An exoskeleton's foot hangs beside its shank on this piece, which turns with the foot for ankle flexion and carries the pivot for the foot's roll. Distances run along the flexion axis from the housing's back face, toward the foot.

- Lined bushes in the housing: 20 mm bore from 5 to 15, flange face at 16.5; 15 mm bore from −13 to −2, flange face at −14. A 25 mm washer with an M6 screw closes that end.
- Two opposite dogs on the housing, each 40° wide, from radius 16.4 to 23, with inner corners of 3.3 mm, and from 15 to 22 along the axis. Flexion stops on them after 20° each way.
- The roll pin, 10 mm with a 5 mm wide groove in its middle, crosses the axis at 37.65, between foot lugs 26 mm apart.
- The foot's wall stands 12 mm beyond the pin, and must stop against this piece at 10° of roll each way.
- Loads: 804 N at the pin, and 101 N m about the flexion axis.
- 60 a year, in dust, without grease.

Nearly everything here is round about one axis, so the hub is turned from 7075-T6, then milled. It is hard-anodised, because its journals run dry in the bushes.

The journals are 20 and 15 mm, less 0.03 mm. The overhung 804 N load the front bush with 2.1 kN, about 10 MPa. The seat's root has a 1.5 mm fillet. The tail ends 0.2 mm beyond the bush's flange, so the washer leaves that much end play.

A 46 mm flange carries two notches of 80°. Around dogs of 40° they leave 20° each way. The flanks touch outside the rounded corners, from radius 19.5 to 23 mm, so 101 N m press each dog with 2.4 kN, some 125 MPa.

Past the flange, two flats leave a tongue 25 mm thick, half a millimetre clear of each lug. The roll pin's reamed hole bears about 100 MPa at its ends. An M5 set screw stands in the pin's groove. The end is a flat 10° cone, so the foot's wall lands on it along a line, 11 mm long, at either end of the roll.

The part in OpenSCAD (millimetres):

```openscad
// Ankle hub.

$fn = 96;
EPS = 0.01;

PITCH = 1; // of the M6 thread
LEAD_IN = 0.4;
BAR_W = 12.7;
ANKLE_RANGE = 20;
ROLL_RANGE = 10;
ROLL_IN = 44;
JOURNAL_PLAY = 0.03;
SPIGOT_D = 20;
BUSH_FLANGE = 1.5;
ANKLE_D = 46;
ANKLE_W = 15;
DOG_R = 16;
DOG_HALF = 20;
ANKLE_NECK_L = 13;
TAIL_D = 15;
THIN_FLANGE = 1;
ROLL_PIN_D = 10;
HUB_TONGUE = 25;
LUG_REACH = 12;
ANKLE_STEP = 4;

HUB_START = -ANKLE_NECK_L - THIN_FLANGE - 0.2;
HUB_SEAT = ANKLE_W + BUSH_FLANGE;
HUB_BACK = 23;
HUB_NECK = 15;
HUB_ROLL = ROLL_IN - BAR_W / 2;

// The hub's end is a flat cone, which the foot's wall meets at the ends of the roll.
function hub_cone(r) = HUB_ROLL + (LUG_REACH - r * sin(ROLL_RANGE)) / cos(ROLL_RANGE);

HUB_END = hub_cone(4);
TAIL_R = (TAIL_D - JOURNAL_PLAY) / 2;
HUB_R = (SPIGOT_D - JOURNAL_PLAY) / 2;

function polar(r, angle) = r * [cos(angle), sin(angle)];

function arc(centre, r, from, to, steps = 24) =
    [for (k = [0:steps]) centre + polar(r, from + (to - from) * k / steps)];

ANKLE_HUB = concat(
    [[0, HUB_START], [TAIL_R - 0.4, HUB_START], [TAIL_R, HUB_START + 1]],
    arc([TAIL_R + 1, ANKLE_STEP + 0.5 - 1], 1, 180, 90),
    [[HUB_R - 0.4, ANKLE_STEP + 0.5], [HUB_R, ANKLE_STEP + 1.3]],
    arc([HUB_R + 1.5, HUB_SEAT - 1.5], 1.5, 180, 90),
    [[ANKLE_D / 2 - 0.5, HUB_SEAT], [ANKLE_D / 2, HUB_SEAT + 0.5],
     [ANKLE_D / 2, HUB_BACK - 1], [ANKLE_D / 2 - 1, HUB_BACK],
     [HUB_NECK, HUB_BACK], [HUB_NECK, hub_cone(HUB_NECK)],
     [4, HUB_END], [0, HUB_END]]
);

// A blind thread is drilled three pitches deeper.
module tapped_blind(d, depth, pitch) {
    core = (d - pitch) / 2;
    bottom = depth + 3 * pitch;
    rotate_extrude()
        polygon([[0, -0.5], [d / 2, -0.5], [d / 2, depth], [core, depth],
                 [core, bottom], [0, bottom + 0.6 * core]]);
}

module reamed(d, depth, mouth = LEAD_IN) {
    r = d / 2;
    rotate_extrude()
        polygon([[0, -0.5], [r + mouth, -0.5], [r + mouth, 0], [r, mouth],
                 [r, depth + EPS], [0, depth + EPS]]);
}

// Two opposite sectors outside a radius, with round corners.
module sectors(inner, half) {
    r = 3.3;
    middle = inner + 3.4;
    inset = half - asin(r / middle);
    // A short straight joins each round corner to the inner arc, square to this angle.
    touch = inset - acos((inner + r) / middle);
    for (a = [90, 270])
        rotate(a)
            polygon(concat(
                [polar(ANKLE_D, -half), polar(ANKLE_D, half)],
                arc(polar(middle, inset), r, half + 90, touch + 180),
                arc([0, 0], inner, touch, -touch),
                arc(polar(middle, -inset), r, -touch - 180, -half - 90)
            ));
}

difference() {
    rotate_extrude()
        polygon(ANKLE_HUB);

    // The flats of the tongue
    for (s = [1, -1])
        translate([s * HUB_TONGUE, 0, HUB_BACK + 1 + 15])
            cube([HUB_TONGUE, ANKLE_D, 30], center = true);

    linear_extrude(HUB_BACK + EPS)
        sectors(DOG_R, DOG_HALF + ANKLE_RANGE);

    translate([0, 0, HUB_START])
        tapped_blind(6, 12.5, PITCH);

    translate([-HUB_TONGUE / 2, 0, HUB_ROLL])
        rotate([0, 90, 0])
            reamed(ROLL_PIN_D, HUB_TONGUE);

    translate([0, -HUB_NECK - 0.5, HUB_ROLL])
        rotate([-90, 0, 0])
            cylinder(d = 5, h = HUB_NECK - ROLL_PIN_D / 2 + 1 + 0.5);
}
```
